The right leg of a router's moving gantry; 600 a year. Origin: mid-width at the Y screw's height, x to the rear, y up. The bench is at y = -80, and fixed parts come within x = ±110.

Inner face:
- four carriages at (±40, ±30), M4 on a 26 square
- two Y nut blocks at (±85, 0), M5 at y = ±10, adjustable 1.5 along x; their steel stops at x = ±68, M4 at y = ±8.5
- X beam end: M5 at (65, 173), (65, 193), (45, 153), (45, 213); stiffener: (85, 173), (85, 193)
- connectors, M5: (45 and 65, 133 and 233), (85, 153 and 213)
- X screw at (39, 183): ball bearing 16 x 5 inside, thrust bearing 16 x 5 outside; M4 stop post at (39, 197)
- cable chain, M3: (49 and 59, -58.5)

Outer face: X motor, M5 on a 47.14 square about the X screw; M4 cable clips at (87, 110), (87, -30), (59, 78).

Loads: 150 N of cut, 960 N from a Y screw, 1,260 N on the thrust bearing.

Everything bolts to one flat plate, so I mill it from 10 mm 6061-T6. Sideways stiffness sets the thickness. Between the upper carriage screws and the beam about 100 mm is free, and a plate 190 wide has I = 190 x 10³/12 = 15,800 mm⁴. With both ends held square, the full 150 N bends it about 0.01 mm.

The 190 mm width ends flush with the nut blocks' outer edges. The height is 310 mm, from y = -67 to 243, which clears the bench by 13 mm and covers the upper connector screws. The corners have a 20 mm radius.

At the X screw a 5 mm pocket inside takes the whole ball bearing and a 2 mm one outside centres the thrust bearing, with a 3 mm web between. Carriage screws sit in counterbores. The nut screws run in slots with 1.5 mm of slide. Clips, chain and nut stops use blind threads 7 mm deep, so nothing stands through on the other face.

The model, in build123d:

```python
"""Right side plate."""

from build123d import *

M5, M4, M3 = 5, 4, 3
CLEAR = {M5: 5.5, M4: 4.5, M3: 3.4}
LOW_BORE_D, LOW_BORE_H = 10, 2  # counterbores of the low-head M5 nut screws
BLIND_TAP = 7  # depth of the small blind threads in the 10 mm plates
LEAD_IN = 0.3
GRID = 20
BEAM_W, BEAM_D = 4 * GRID, 2 * GRID
TRACK = 3 * GRID  # between the two rails of a beam
BACK_CORES = [(k * GRID / 2, -GRID / 2) for k in (-3, -1, 1, 3)]
LIP_CORES = [(s * TRACK / 2, GRID / 2) for s in (-1, 1)]
USED_CORES = BACK_CORES[1:3] + LIP_CORES  # the four that hold the X and Z beams
PAIR_CORES = [(s * GRID / 2, 0) for s in (-1, 1)]
RAIL = dict(w=15, h=15, waist=11, pitch=60, screw=M4, hole=4.5, bore=7.5, sink=5.3, top=28, gap=4.3,
            block_w=34, steel=39.4, cap=7.5, seal=2, along=26, across=26, deep=5, seal_screws=(12.5, 15), nipple=23)
BLOCK_BORE = {M4: (8, 4.5), M3: (6.5, 3.5)}  # counterbores of the carriage screws
MEMBER_H = 2 * GRID
Y_AXIS_Z = MEMBER_H + BEAM_W / 2
BEARING_W = 5
BEARING_SEAT = 16.01  # the middle of 16 H7: the 688 slips in, and lies between the web and a lock collar
WEB_BORE, THRUST_POCKET = 12, 2
NUT_L = 20
NUT_HOLES = 20
NUT_SLOT_W, NUT_ADJUST = 6, 1.5  # the two blocks of a long screw slide 1.5 each, more than a pitch in all
NUT_STOP_L = 14
NUT_STOP_HOLES = 17
CHANNEL_SCREW = BEAM_D / 2 - 4  # X and Z screws, from the middle of their beams
STOP_OFFSET = 14
STUD_TAP = 7.2
MOTOR_HOLES = 47.14
MOTOR_PATTERN = [(a * MOTOR_HOLES / 2, b * MOTOR_HOLES / 2) for a in (-1, 1) for b in (-1, 1)]
X_AXIS_Z = 263
SIDE_W, SIDE_H, SIDE_T, SIDE_R, SIDE_TOP = 190, 310, 10, 20, 60
X_RISE = X_AXIS_Z - Y_AXIS_Z
X_BEAM_Y = SIDE_W / 2 - GRID - BEAM_D / 2
STIFFENER_Y = (SIDE_W - GRID) / 2
X_SCREW_Y = X_BEAM_Y - CHANNEL_SCREW
Y_BLOCK_PITCH, Y_NUT_PITCH = 80, SIDE_W - NUT_L
NUT_STOP_PITCH = Y_NUT_PITCH - NUT_L - NUT_STOP_L
SIDE_BEAM_HOLES = [(X_BEAM_Y - v, X_RISE + u) for u, v in USED_CORES] + [(STIFFENER_Y, X_RISE + u) for u, _ in PAIR_CORES]
SIDE_CONNECTOR_HOLES = [(y, X_RISE + s * z) for s in (-1, 1) for y, z in
                        ((X_BEAM_Y - GRID / 2, (BEAM_W + GRID) / 2), (X_BEAM_Y + GRID / 2, (BEAM_W + GRID) / 2), (STIFFENER_Y, 1.5 * GRID))]
CHAIN_HOLES = [(s * 5, 0) for s in (-1, 1)]
Y_CHAIN_Y = 54
Y_CHAIN_Z = 21.5
SIDE_CLIP_HOLES, SIDE_PLUG_HOLE = [(SIDE_W / 2 - 8, y) for y in (110, -30)], (59, 78)


def grid(dx, dy, about=(0, 0)):
    return [(about[0] + a * dx / 2, about[1] + b * dy / 2) for a in (-1, 1) for b in (-1, 1)]


def shifted(points, dx, dy):
    return [(x + dx, y + dy) for x, y in points]


def handed(points, hand):
    return [(hand * x, *rest) for x, *rest in points]


SIDE_OUTLINE = [(x, y, SIDE_R) for x, y in ((-SIDE_W / 2, X_RISE + SIDE_TOP - SIDE_H), (SIDE_W / 2, X_RISE + SIDE_TOP - SIDE_H),
                                            (SIDE_W / 2, X_RISE + SIDE_TOP), (-SIDE_W / 2, X_RISE + SIDE_TOP))]
SIDE_BLOCK_HOLES = [p for c in grid(Y_BLOCK_PITCH, TRACK) for p in grid(RAIL["along"], RAIL["across"], c)]
SIDE_NUT_HOLES = grid(Y_NUT_PITCH, NUT_HOLES)
SIDE_STOP_HOLES = grid(NUT_STOP_PITCH, NUT_STOP_HOLES)
SIDE_CHAIN_HOLES = shifted(CHAIN_HOLES, Y_CHAIN_Y, Y_CHAIN_Z - Y_AXIS_Z)
SIDE_MOTOR_HOLES = shifted(MOTOR_PATTERN, X_SCREW_Y, X_RISE)


def outline(corners):
    """The face inside corners (x, y, radius)."""
    turning = sum(a[0] * b[1] - a[1] * b[0] for a, b in zip(corners, corners[1:] + corners[:1]))
    with BuildSketch() as face:
        Polygon(*[c[:2] for c in (corners if turning > 0 else corners[::-1])], align=None)
        for x, y, r in corners:
            if r:
                fillet(face.vertices().sort_by_distance((x, y, 0))[0], r)
    return face.sketch


def on_face(points, z):
    return [(x, y, z) for x, y in points]


def bearing_seat(thick, inside, outside, d=BEARING_SEAT):
    """What is bored out of a plate round a lead screw: a pocket in each face and the web's hole, with lead-ins."""
    r, web = d / 2, WEB_BORE / 2
    top = [(r, thick - outside), (r, thick - LEAD_IN), (r + LEAD_IN, thick)] if outside else []
    with BuildPart() as seat:
        with BuildSketch(Plane.XZ):
            Polygon((0, 0), (r + LEAD_IN, 0), (r, LEAD_IN), (r, inside), (web, inside), (web, thick - outside), *top, (0, thick), align=None)
        revolve(axis=Axis.Z)
    return seat.part


hand = 1

blank, seat = outline(SIDE_OUTLINE), bearing_seat(SIDE_T, BEARING_W, THRUST_POCKET)
with BuildPart() as plate:
    extrude(blank, amount=SIDE_T)
    with Locations((hand * X_SCREW_Y, X_RISE)):
        add(seat, mode=Mode.SUBTRACT)
    with Locations(*on_face(handed(SIDE_BLOCK_HOLES, hand), SIDE_T)):
        CounterBoreHole(CLEAR[M4] / 2, BLOCK_BORE[M4][0] / 2, BLOCK_BORE[M4][1])
    for width, depth in ((NUT_SLOT_W, SIDE_T), (LOW_BORE_D, LOW_BORE_H)):
        with BuildSketch(Plane.XY.offset(SIDE_T)):
            with Locations(*SIDE_NUT_HOLES):
                SlotCenterToCenter(NUT_ADJUST, width)
        extrude(amount=-depth, mode=Mode.SUBTRACT)
    with Locations(*SIDE_STOP_HOLES):  # for the nut stops
        Hole(M4 / 2, BLIND_TAP)
    with Locations(*handed(SIDE_BEAM_HOLES, hand)):
        Hole(CLEAR[M5] / 2)
    with Locations(*handed(SIDE_CONNECTOR_HOLES + SIDE_MOTOR_HOLES, hand)):
        Hole(M5 / 2)
    with Locations((hand * X_SCREW_Y, X_RISE + STOP_OFFSET)):  # for the stop post
        Hole(M4 / 2, STUD_TAP)
    if hand > 0:
        with Locations(*on_face([*SIDE_CLIP_HOLES, SIDE_PLUG_HOLE], SIDE_T)):  # for the cable clips
            Hole(M4 / 2, BLIND_TAP)
        with Locations(*SIDE_CHAIN_HOLES):  # for the drag chain
            Hole(M3 / 2, BLIND_TAP)

result = plate.part
```
